Drones land on gravel, concrete and wet grass. This part covers the end of a landing skid, a carbon tube that would fray if it touched the ground.

- The skid is a straight tube, 16 mm outside, cut square; it lies level.
- Its axis must be held 14 mm above the ground, because a metal fitting elsewhere on the skid hangs nearly 11 mm below the axis.
- The whole aircraft, up to 12 kg, may rest on one foot: 118 N.
- It must stay on in flight, yet be renewed by hand without tools or adhesive.
- Sun, rain and cold.
- 200 a year.

Rubber protects the tube, grips the ground and holds on by its own stretch. I mould it in EPDM, which stands sun and weather.

It is a closed cap, 38 mm long. The bore is 15.2 mm on a 16 mm tube and 33 mm deep, so the squeeze acts over a long sleeve and the foot still pulls off by hand. An ordinary moulded bore of this size may be out by 0.4 mm either way, so of the 0.8 mm of squeeze at least 0.4 mm is left to hold the foot on in flight. With a bore of 15.8 mm, some feet would be up to 0.2 mm loose. The mouth is countersunk to start it over the tube. A 5 mm end wall shields the cut end of the carbon.

Two ribs, 28 mm across and 6 mm wide, touch the ground and set the axis at 14 mm. Between them the body is only 24 mm across, so the ribs take the wear while about 4 mm of rubber still covers the tube. The ribs run all the way round, so a worn foot can be turned to a fresh side. Rounded edges help it leave the mould.

The model, in build123d:

```python
"""Skid foot. Open at z = 0, closed at the far end."""

from build123d import *

SKID_D = 16
FOOT_D = 28
FOOT_LONG, FOOT_BODY_D, FOOT_END, FOOT_GRIP, FOOT_RIBS, FOOT_RIB = 38, 24, 5, 0.8, (9, 22), 6  # the grip is twice what a moulded bore may be out
UP = (Align.CENTER, Align.CENTER, Align.MIN)

with BuildPart() as foot:
    Cylinder(FOOT_BODY_D / 2, FOOT_LONG, align=UP)
    fillet(foot.edges().sort_by(Axis.Z)[-1], 4)
    with Locations(*[(0, 0, z) for z in FOOT_RIBS]):
        Cylinder(FOOT_D / 2, FOOT_RIB, align=UP)
    fillet(foot.edges().filter_by(GeomType.CIRCLE).filter_by(lambda e: e.radius > FOOT_D / 2 - 0.1), 1.5)
    with Locations(Rot(180, 0, 0)):
        CounterSinkHole((SKID_D - FOOT_GRIP) / 2, SKID_D / 2 + 1, FOOT_LONG - FOOT_END, 90)

result = foot.part
```
